- Pushes and pulls a tipping tray: it joins a crank pin to a cross rod, 171 apart.
- Datum: centre of the crank pin, x toward the rod, z along the pin.
- It holds a spherical plain bearing at each end, both centred on z = 0. At the crank: outer race 16 in diameter, 5 wide. At the rod: 22 in diameter, 7 wide.
- The crank's flat face runs 6 from z = 0, and the link passes over it at every stroke.
- Load: 600 N both ways, at the drive's peak torque in mid-stroke. The races must not creep out sideways over years of tipping.
- 600 a year; the shop cuts plate and has no forging tools.

A flat bar with two eyes does this job, so I cut it by laser from 8 mm aluminium plate and finish the eyes to size. At 8 mm it runs 2 mm from the crank's face.

The waist is 14 wide: 600 / (14 × 8) = 5.4 N/mm². Each eye has 4 mm of wall, which at the smaller one gives about 10 N/mm². Waist and eyes meet in 10 mm radii.

The seats are 0.02 under the races' size for a press fit. Press alone may let go in soft metal under a load that reverses, so the link is also staked: a ring punch pushes a 0.25 mm lip over both edges of each race. That is why the plate is thicker than the races, by 1.5 mm a side at the crank and 0.5 at the rod. A lead-in on one face starts the press, and the staking closes it.

The part in build123d (millimetres):

```python
"""Link."""

from build123d import *

LEAD_IN = 0.5
SEAT_TIGHT = 0.02
ROD_JOURNAL = 12
LINK_L = 171
LINK_T = 8
LINK_WALL = 4
LINK_WAIST = 14
CRANK_PIN_D = 8
CRANK_JOINT = dict(bore=CRANK_PIN_D, outside=16, width=8, race=5, ball=13)  # spherical plain bearings, ISO 12240-1: GE8C
ROD_JOINT = dict(bore=ROD_JOURNAL, outside=22, width=10, race=7, ball=18)  # GE12C; the two take up small errors of alignment between crank pin and cross rod
STAKE_LIP, STAKE_LAND, STAKE_GROOVE = 0.25, 0.6, 0.6  # a ring punch closes the link's eyes over both edges of each race
SIDES = (1, -1)
X, Y, Z = Vector(1, 0, 0), Vector(0, 1, 0), Vector(0, 0, 1)
UP = (Align.CENTER, Align.CENTER, Align.MIN)
DOWN = (Align.CENTER, Align.CENTER, Align.MAX)


def at(x, y, z, axis=Z, x_dir=None):
    """The place of a piece whose own z points along axis."""
    return Plane((x, y, z), x_dir or (Y if abs(axis.X) > 0.9 else X), axis).location


def bore(d, z0, z1, places=((0, 0),)):
    """Plain holes along z."""
    with Locations(*[(x, y, z0) for x, y in places]):
        Cylinder(d / 2, z1 - z0, align=UP, mode=Mode.SUBTRACT)


def lead_in(place, d, size=LEAD_IN):
    """A 45 degree chamfer at the mouth of a hole that runs along -z of place."""
    with Locations(place):
        Cone(d / 2, d / 2 + size, size, align=DOWN, mode=Mode.SUBTRACT)


def turned(*corners):
    """The section through corners of diameter and z, revolved about z."""
    with BuildPart() as piece:
        with BuildSketch(Plane.XZ):
            Polygon(*[(d / 2, z) for d, z in corners], align=None)
        revolve(axis=Axis.Z)
    return piece.part


LINK_SEATS = [(x, joint["outside"] - SEAT_TIGHT) for x, joint in ((0, CRANK_JOINT), (LINK_L, ROD_JOINT))]


def link_blank():
    """The link before its bearings are pressed in and staked."""
    with BuildPart() as link:
        with BuildSketch() as outline:
            Rectangle(LINK_L, LINK_WAIST, align=(Align.MIN, Align.CENTER))
            for x, d in LINK_SEATS:
                with Locations((x, 0)):
                    Circle(round(d) / 2 + LINK_WALL)
            fillet(outline.vertices().filter_by(lambda v: abs(v.Y) > 1), 10)
        extrude(amount=LINK_T / 2, both=True)
        for x, d in LINK_SEATS:
            bore(d, -LINK_T / 2, LINK_T / 2, [(x, 0)])
            lead_in(at(x, 0, LINK_T / 2), d)
    return link.part


face = LINK_T / 2
with BuildPart() as link:
    add(link_blank())
    for (x, d), joint in zip(LINK_SEATS, (CRANK_JOINT, ROD_JOINT)):
        edge, lip, punch = joint["race"] / 2, d - 2 * STAKE_LIP, d + 2 * STAKE_LAND
        with Locations(*[at(x, 0, 0, side * Z) for side in SIDES]):
            add(turned((lip, edge), (punch, edge), (punch, face), (lip, face)))
            add(turned((punch + STAKE_GROOVE, edge), (punch + 2 * STAKE_GROOVE, face), (punch, face)), mode=Mode.SUBTRACT)

result = link.part
```
